Outer half of a toy robot's left lower leg and boot. A linkage keeps the boot upright, so no ankle has to move.
- Datum: floor, below the knee axis, in the wheels' mid-plane; x outward, y back, z up.
- The split leans: x = -3 at the knee, 1.5 at the floor.
- Knee: y 0, z 90.5. The thigh's 17.4 mm hub ends at x 11.05, has a 5.2 mm hole for the pivot and swings 12° each way.
- Inner half: four 2.3 x 8 mm tapping screws from inside at (y, z) 0, 90.5; -8.5, 53.5; -33, 25.3; 27, 36.8, each with a 4.15 mm seat.
- Linkage pin: 3 mm steel, y 13, z 90.5, reaching 4 mm into this half and 4.4 mm into a boss of the inner half. The link pulls on it midway between the two with up to 250 N.
- Gearcase: 3 mm pegs at y -12.7 and 15.3, z 8.5, with shoulders at x 17.95.
- Wheels: 20 x 8 mm, y -21.2 and 23.8. The toy must not tip when it stops.
- 100,000 a year.

Since the ankle never moves, shin and boot are one shell. That saves a joint and its screws. It is injection-moulded ABS, mostly 1.6 mm thick, with all bosses square to the wheels' plane. The knee's ear is 3.8 mm deep, and if solid it would sink and cool slowly. So it is cored from inside by a ring groove 1.6 mm deep, from 7 to 15 mm in diameter, which leaves 1.6 to 2.2 mm over it, and the pilot hole in its middle runs on 1.6 mm into the ear. The roof above the linkage pin would be up to 4 mm thick and is cored too, by a slot from y 14 to 17.5 that goes 2 mm up into it and reaches 8 mm in from the split. Only at the slot's inner end and over the pin's web are 3 to 4 mm left, where the surface may sink a little.

The sole lies 2 mm above the floor, so the wheels stand out of their windows by that much. Skids under toe and heel come down to 0.8 mm and catch the boot before it tips far.

The knee's ear starts at x 11.3, 0.25 mm from the thigh's hub, and the screw boss in its middle is the pivot. The other three bosses are spread over shin, toe and heel. Spigots on all four place the inner half.

The linkage pin sits in a boss with a 3.06 mm bore. Of the 250 N, each half takes 125 N, so the 3 x 3.3 mm of bearing left by the chamfers sees 13 MPa, which ABS bears. The boss alone would be too weak: it would stand free for 11.5 mm from the outer wall, and 125 N x 9.5 mm on its 6.3 mm root (24 mm³) would give 49 MPa, where ABS yields at 40 to 45. So a web 2 mm thick ties the boss along its whole length to the roof 1 mm above it. With a strip of that roof 6 mm wide and 2.5 mm thick, the root has about 70 mm³, which brings the stress down to 17 MPa. Two sockets of 3.1 mm at x 18 hold the gearcase without screws. The ankle disc, grooves and calf panel are decoration.

The part in CadQuery (millimetres):

```python
"""Left shin outer."""

import math
import cadquery as cq

X, Y, Z = cq.Vector(1, 0, 0), cq.Vector(0, 1, 0), cq.Vector(0, 0, 1)  # the robot's left, its back, up
WALL = 1.6
DRAFT = math.tan(math.radians(0.7))  # bosses, ribs and holes
END_DRAFT = math.tan(math.radians(1))  # flat ends of a shell
CROWN = math.tan(math.radians(4))  # both halves of a shell lean in from their seam
FAR = 36  # deeper than any shell
PILOT_D, PILOT_DEEP, BOSS_D = 1.9, 18, 4.6  # a pilot hole at its mouth
SPIGOT_D, SPIGOT_H = 4, 1
KNEE_Z = 90.5
THIGH_X = 28
FOOT_X = 31
LINK_Y = 13  # the link hangs this far behind the thigh's axes
LINK_PIN_D = 3
LINK_PIN_X = 4
LINK_PEG_D = 6
LINK_PEG_WEB = 2  # the web that ties the link pin's boss to the roof above it
ROOF_CORE = (17.5, 96.6, 8)  # a slot behind that web cores the roof: its rear y, its top z, and how far it reaches in from the seam
KNEE_EAR_D = 18.6
KNEE_X = 42.3
KNEE_EAR_T = 3.8
KNEE_CORE = (7, 15, 1.6)  # the ring groove that cores the outer ear from inside: its two diameters and its depth
SOLE_Z = 2
BOOT = [(SOLE_Z, -40, 38.7, 57.3, 8.2, 14, 16, 11, 12, 0.3), (4.4, -42.6, 41.2, 59.7, 6.1, 15, 17, 12.5, 13.5, 0.3), (10, -43.6, 41.8, 60.3, 5.8, 15, 17, 12.5, 13.5, 0.3), (17, -43.5, 40.5, 59.5, 6.3, 15, 16.5, 12, 13, 0.3), (24.5, -42.2, 37.2, 57.8, 7.4, 14.5, 15.5, 11.5, 12, 0.27),
        (31, -33.5, 33.3, 55.8, 8.3, 12.5, 13, 10.5, 11, 0.22), (34.6, -21.5, 31, 54.8, 8.7, 10.5, 10.5, 10, 10.3, 0.18), (36, -15.8, 30.3, 54.5, 8.9, 8.5, 9.5, 9.3, 10, 0.15), (37.2, -15.3, 32, 54.3, 9, 8.3, 9.3, 10.3, 9.7, 0.12),
        (46, -14.8, 31.8, 52.8, 9.2, 8, 9, 9.5, 8.7, 0.1), (58, -15.3, 29.5, 50.5, 9.9, 8, 8.5, 8.7, 7.8, 0.08), (70, -17, 23.8, 47.8, 11.1, 8, 8, 7.8, 7, 0.05), (79, -18.7, 16.5, 46.1, 12, 7.5, 7.5, 7, 6.5, 0.05),
        (84.5, -19.8, 11, 45.4, 12.3, 7, 7, 5, 5, 0.05), (86.8, -18.3, 9, 44.4, 13.3, 6.5, 6.5, 4.5, 4.5, 0.05)]  # the rear leg's thigh lands on this rim at the end of the stride
BOOT_CREASES = [BOOT[k][0] for k in (1, 4, 7, 8, 13)]
SEAM_LEAN = 0.05  # the legs stand a little splayed
INSTEP = [(29, -29, -7, 45, 18, 2.5, 2.5, 2.5, 2.5, 0), (38, -24.5, -7, 44.3, 18.3, 2.5, 2.5, 2.5, 2.5, 0), (44.5, -17, -7, 42.5, 19, 2.5, 2.5, 2.5, 2.5, 0)]
TOE_STEP = [(27, -33, -12, 45.8, 17.6, 2.5, 2.5, 2.5, 2.5, 0), (32.9, -31.3, -12, 45.4, 17.9, 2.5, 2.5, 2.5, 2.5, 0), (35.2, -25, -12, 45, 18.1, 2.5, 2.5, 2.5, 2.5, 0)]
HUMP = [(76, 0, 16.5, 43.5, 13.4, 2.5, 2.5, 9, 6, 0), (85, 0, 19.8, 43.9, 12.9, 2.5, 2.5, 12, 6, 0), (92, 3, 20.5, 43.9, 12.9, 3, 3, 11, 6, 0), (96.3, 9.9, 20, 41.3, 15, 3, 3, 5.5, 4, 0), (98.6, 13, 19, 38.8, 17.3, 1.7, 1.7, 2.5, 2.5, 0)]
ANKLE_AT, ANKLE_X, ANKLE_FACE_D = (10.5, 34), 57, 23.5  # the outer disc
WELT = [(-24, 5), (-24, 15), (-17, 15), (-11, 10), (19, 10), (25, 15), (48, 15), (48, 5)]  # the band round the heel
CALF = [(7, 79.8), (14, 68), (14, 48), (22, 38), (38, 38), (38, 74.5), (12, 74.5)]  # the armour on the calf
CALF_GILLS, FOOT_SLOT, ANKLE_LINE_D = (52.5, 57, 61.5, 66), (-8, 8, 12, 16), 29.6  # sunk into the outer side; the groove round each ankle disc
SKID_X, SKID_Z, SKID_LONG = 4, 0.8, 3.5
BOOT_SCREWS = [(0, KNEE_Z), (-8.5, 53.5), (-33, 25.3), (27, 36.8)]
CASE_Y = 1.3
WHEELBASE = 45
TYRE_W = 8
WHEEL_WINDOW = 8.6
WHEEL_Y = [CASE_Y + s * WHEELBASE / 2 for s in (-1, 1)]
CASE_PEGS = [(-14, 8.5), (14, 8.5)]
CASE_PEG_D = 3
CASE_REACH = 18


def curve(points, edge):
    """A curve that rounds the corners of a polygon: fully, or within about edge of each corner on the longer sides."""
    poles = [points[0]]
    for a, b, tight in zip(points, points[1:], edge):
        step = (b - a).normalized() * min(2 * tight, (b - a).Length / 3)
        poles += [a + step, b - step, b] if tight else [b]
    spans = len(poles) - 2
    # a quadratic B-spline with even knots, bent from a straight one
    bent = cq.Edge.makeLine(poles[0], poles[-1]).transformGeometry(cq.Matrix())
    spline = bent._geomAdaptor().Curve().BSpline()
    spline.IncreaseDegree(2)
    start, end = spline.FirstParameter(), spline.LastParameter()
    for k in range(1, spans):
        spline.InsertKnot(start + (end - start) * k / spans, 1, 0.0, True)
    for k, pole in enumerate(poles[1:-1], 2):
        spline.SetPole(k, pole.toPnt())
    return bent


def moved_in(points, gaps, closed=True):
    """An anticlockwise polygon with each side moved inward by its gap."""
    points = [cq.Vector(p) for p in points]
    sides = [(b - a).normalized() for a, b in zip(points, points[1:] + points[:1] * closed)]
    out = []
    for k, point in enumerate(points):
        i, j = (k - 1, k) if closed else (max(k - 1, 0), min(k, len(sides) - 1))
        m, n = Z.cross(sides[i]), Z.cross(sides[j])
        if abs(m.cross(n).z) < 0.3:
            out.append(point + (m + n) * ((gaps[i] + gaps[j]) / 2 / (1 + m.dot(n))))
        else:
            square = 1 - m.dot(n) ** 2
            out.append(point + m * ((gaps[i] - m.dot(n) * gaps[j]) / square) + n * ((gaps[j] - m.dot(n) * gaps[i]) / square))
    return out


def arch(low, top, high, low_u, low_h, top_u, top_h, bulge):
    """Half a section, from top to low along the seam and high above it. Each corner is cut u wide and h high; bulge 0 leaves the cut flat, 0.3 rounds it."""
    corners = []
    for end, u, h, inward in ((top, top_u, top_h, -1), (low, low_u, low_h, 1)):
        h = min(h, 0.8 * high)
        side = cq.Vector(end + inward * CROWN * (high - h), high - h)
        face = cq.Vector(end + inward * (CROWN * (high - h) + u), high)
        middle = (side + face) * 0.5
        corners.append([cq.Vector(end, 0), side, middle + (cq.Vector(side.x, high) - middle) * bulge, face])
    return corners[0] + corners[1][::-1]


def inside(sections, wall):
    """The sections of the room that leaves an even wall within the given ones."""
    def at(z):
        (z0, lower), (z1, upper) = next((pair for pair in zip(sections, sections[1:]) if z <= pair[1][0]), sections[-2:])
        return [a + (b - a) * ((z - z0) / (z1 - z0)) for a, b in zip(lower, upper)]

    def stands_out(z, other):
        here, there = at(z), at(other)
        return [(c + d - a - b).dot((b - a).normalized().cross(Z)) / 2 for a, b, c, d in zip(here, here[1:], there, there[1:])]

    levels = [sections[0][0] + wall]
    for z, _ in sections[1:-1]:
        slopes = [(math.atan(-below / 0.1), math.atan(above / 0.1)) for below, above in zip(stands_out(z, z - 0.1), stands_out(z, z + 0.1))]
        z += max((wall * math.sin((a + b) / 2) / math.cos((a - b) / 2) for a, b in slopes), key=abs)
        if levels[-1] + 0.9 < z < sections[-1][0] - wall - 0.9:
            levels.append(z)
    out = []
    for z in [*levels, sections[-1][0] - wall]:
        around = [[wall * math.cos(turn) - d for d in stands_out(z, z + wall * math.sin(turn))] for turn in map(math.radians, range(-75, 76, 15))]
        out.append((z, moved_in(at(z), [max(gaps) for gaps in zip(*around)], closed=False)))
    return out


def boot_seam(z):
    """Where the shin's seam lies, from the wheels' plane."""
    return THIGH_X - FOOT_X + SEAM_LEAN * (KNEE_Z - z)


def on_boot_seam(y, z):
    return cq.Vector(boot_seam(z), y, z)


def hull(sections, creases=(), wall=0, edge=2.5):
    """Half a body, lofted upward through (z, arch) sections, with a crease at the listed heights; with wall, the room in it. It runs a little past its seam."""
    sections = inside(sections, wall) if wall else sections
    past, wires = 2 if wall else 1, []
    for k, (z, points) in enumerate(sections):
        first, last = (a + (a - b) * ((a.y + past) / (b.y - a.y)) for a, b in (points[:2], points[:-3:-1]))
        lean = END_DRAFT * ((k == 0) - (k == len(sections) - 1))
        poles = [cq.Vector(p.y + boot_seam(z), p.x, z + lean * p.y) for p in (first, *points[1:-1], last)]
        wires.append(cq.Wire.assembleEdges([curve(poles, [edge, 0, 0, edge, 0, 0, edge]), cq.Edge.makeLine(poles[-1], poles[0])]))
    cuts = [0, *(k for k, (z, _) in enumerate(sections[:-1]) if k and (wall or z in creases)), len(wires) - 1]
    faces = [cq.Face.makeFromWires(wires[0]), cq.Face.makeFromWires(wires[-1])]
    for a, b in zip(cuts, cuts[1:]):
        faces += cq.Solid.makeLoft(wires[a:b + 1], b == a + 1).Faces()[:-2]
    return cq.Solid.makeSolid(cq.Shell.makeShell(faces)).fix()


def boot_hull(rows, creases=(), wall=0):
    sections = [(z, arch(front, rear, abs(outer - FOOT_X - boot_seam(z)), *corners)) for z, front, rear, outer, _, *corners in rows]
    return hull(sections, creases, wall)


def slab(points, levels):
    """An outline of (y, z) points lofted outward through levels of (h, inset)."""
    if sum(a[0] * b[1] - a[1] * b[0] for a, b in zip(points, [*points[1:], points[0]])) < 0:
        points = points[::-1]
    wires = []
    for h, inset in levels:
        ring = [cq.Vector(h, p.x, p.y) for p in moved_in(points, [inset] * len(points))]
        wires.append(cq.Wire.makePolygon(ring, close=True))
    return cq.Solid.makeLoft(wires, True)


def tower(points, start=-3, end=FAR):
    """A notch or block with this outline at the seam, which narrows by its draft away from the seam."""
    return slab(points, [(start, DRAFT * start), (end, DRAFT * end)])


def oblong(u0, u1, z0, z1):
    return [(u0, z0), (u1, z0), (u1, z1), (u0, z1)]


def stripe(a, b, wide):
    a, b = cq.Vector(a), cq.Vector(b)
    side = Z.cross((b - a).normalized()) * (wide / 2)
    return [(p.x, p.y) for p in (a - side, b - side, b + side, a + side)]


def rod(at, start, end, d, d_end=None):
    """A cylinder or cone on the line from at outward."""
    base, way = at + X * start, X * math.copysign(1, end - start)
    if d_end:
        return cq.Solid.makeCone(d / 2, d_end / 2, abs(end - start), base, way)
    return cq.Solid.makeCylinder(d / 2, abs(end - start), base, way)


def post(at, d, start=-3, end=FAR):
    """A boss of diameter d at its point at, which widens by its draft outward."""
    return rod(at, start, end, d + 2 * DRAFT * start, d + 2 * DRAFT * end)


def sunk(body, deep, *outlines):
    """Cutters for grooves that follow the body's face."""
    core = body.moved(cq.Location(X * -deep))
    return [slab(points, [(2, 0.2), (FAR, -0.25)]).cut(core) for points in outlines]


def pin_hole(at, d, straight=0, deep=PILOT_DEEP):
    """The hole that a core pin leaves: d across at its mouth and as far as straight, and tapered from there."""
    return rod(at, -4, straight, d).fuse(rod(at, straight, deep, d, d - 1.6 * DRAFT * (deep - straight)))


def pilot_boss(at, start=-3):
    """The boss that a screw bites into."""
    return post(at, BOSS_D, start).cut(pin_hole(at, PILOT_D))


def spigot(at, root=0):
    """The end of a pilot boss, which stands past the seam and locates the other half."""
    return rod(at, root, -SPIGOT_H, SPIGOT_D, SPIGOT_D - 0.4).cut(rod(at, -2, 1, PILOT_D))


def make_left_shin_outer():
    """A half shell: its skin less its hollow, cut at the seam, with the spigots that stand past the seam."""
    knee, eye = on_boot_seam(0, KNEE_Z), on_boot_seam(LINK_Y, KNEE_Z)
    reach, ankle, disc = KNEE_X - THIGH_X, cq.Vector(ANKLE_X - FOOT_X, *ANKLE_AT), ANKLE_FACE_D
    ear, boot = knee + X * (reach + KNEE_EAR_T), boot_hull(BOOT, BOOT_CREASES)
    screws = [on_boot_seam(*at) for at in BOOT_SCREWS]
    at_knee_seam = cq.Location(X * boot_seam(KNEE_Z))

    skin = boot.fuse(*(boot_hull(rows, (rows[1][0],)) for rows in (INSTEP, TOE_STEP)), boot_hull(HUMP)).clean()
    raised = boot.moved(cq.Location(X * 0.7 + Y * 0.5))
    skin = skin.fuse(*(raised.intersect(slab(panel, [(-6, 0), (FAR, 0.6)])) for panel in (WELT, CALF))).clean()
    skin = skin.cut(*sunk(boot, 0.5, oblong(*FOOT_SLOT), *(stripe((0, z - 3), (9.5, z + 3.5), 1.6) for z in CALF_GILLS))).clean()
    skin = skin.cut(rod(ankle, -12, 6, ANKLE_LINE_D - 0.6, ANKLE_LINE_D + 0.3).cut(boot.moved(cq.Location(X * -0.4)))).clean()
    skin = skin.fuse(rod(knee, -1, reach + KNEE_EAR_T - 1.5, KNEE_EAR_D + 0.4, KNEE_EAR_D), rod(ear, -1.5, 0, KNEE_EAR_D, KNEE_EAR_D - 3.6)).clean()
    skin = skin.fuse(rod(ankle, 0, -3, disc, disc + 4), rod(ankle, -3, -10, disc + 4, disc + 5)).clean()
    skin = skin.cut(rod(ear, -0.6, 1, 9, 11.5), rod(ankle, -0.9, 1, disc - 7.5, disc - 4)).clean()
    skin = skin.fuse(rod(ear, -1, -0.1, 6.5, 5), rod(ankle, -1.2, -0.1, 8.5, 6.5)).clean()
    for y, inward in ((BOOT[0][1], 1), (BOOT[0][2], -1)):  # skids under toe and heel
        skid = slab(oblong(y + 0.5 * inward, y + SKID_LONG * inward, SKID_Z, SOLE_Z + 1), [(-1, 0), (SKID_X, 0.15)])
        skin = skin.fuse(skid.moved(cq.Location(X * boot_seam(SOLE_Z)))).clean()

    hollow = boot_hull(BOOT, wall=WALL).fuse(boot_hull(INSTEP, wall=WALL), boot_hull([(z, front - 3, *rest) for z, front, *rest in HUMP[:-1]], wall=WALL + 0.1)).clean()
    hollow = hollow.fuse(rod(knee, -2, reach, KNEE_EAR_D + 1.1, KNEE_EAR_D + 0.6), rod(ankle, -0.9 - WALL, -8, disc - 0.5, disc + 1.7)).clean()
    for y in WHEEL_Y:
        hollow = hollow.fuse(slab(oblong(y - WHEEL_WINDOW, y + WHEEL_WINDOW, 0, SOLE_Z + WALL + 1), [(-6, -0.1), (TYRE_W / 2 + 0.7, 0.05)])).clean()
    # the knee's ear and the roof over the link's pin are cored
    small, large, deep = KNEE_CORE
    hollow = hollow.fuse(rod(knee, reach - 1, reach + deep, large + 0.05, large - 0.05).cut(post(knee + X * reach, small, 0))).clean()
    hollow = hollow.fuse(rod(knee, reach - 2, reach + deep, PILOT_D + 1)).clean()  # the screw's boss fills this but for its pilot hole
    hollow = hollow.fuse(tower(oblong(LINK_Y, ROOF_CORE[0], KNEE_Z + 3.5, ROOF_CORE[1]), end=ROOF_CORE[2]).moved(at_knee_seam)).clean()

    ribs = [pilot_boss(at) for at in screws]
    for y, z in CASE_PEGS:
        at = cq.Vector(CASE_REACH, CASE_Y + y, z)
        ribs.append(post(at, BOSS_D + 1, 0).cut(pin_hole(at, CASE_PEG_D + 0.1)))
    floor, bore = LINK_PIN_X + 0.1, LINK_PIN_D + 0.06  # the link's lower pin lies in a boss of each half
    ribs.append(post(eye, LINK_PEG_D).cut(rod(eye, -4, floor, bore), rod(eye, -0.2, 0.4, bore + 1, bore - 0.1), pin_hole(eye, PILOT_D, floor)))
    # the web from that boss to the roof starts above the bore, and widens by its draft away from the seam
    web = oblong(LINK_Y - LINK_PEG_WEB / 2, LINK_Y + LINK_PEG_WEB / 2, KNEE_Z + 2.4, ROOF_CORE[1] + 0.4)
    ribs.append(slab(web, [(-3, 3 * DRAFT), (FAR, -DRAFT * FAR)]).moved(at_knee_seam))
    hollow = hollow.cut(*ribs).clean()

    seam = cq.Plane(origin=knee, normal=(1, 0, SEAM_LEAN))
    outer_side = cq.Workplane(seam).box(400, 400, 100, centered=(True, True, False)).val()
    half = skin.cut(hollow).clean().intersect(outer_side).clean()
    return half.fuse(*(spigot(at, 0.3) for at in screws)).clean()


result = cq.Workplane(obj=make_left_shin_outer())
```
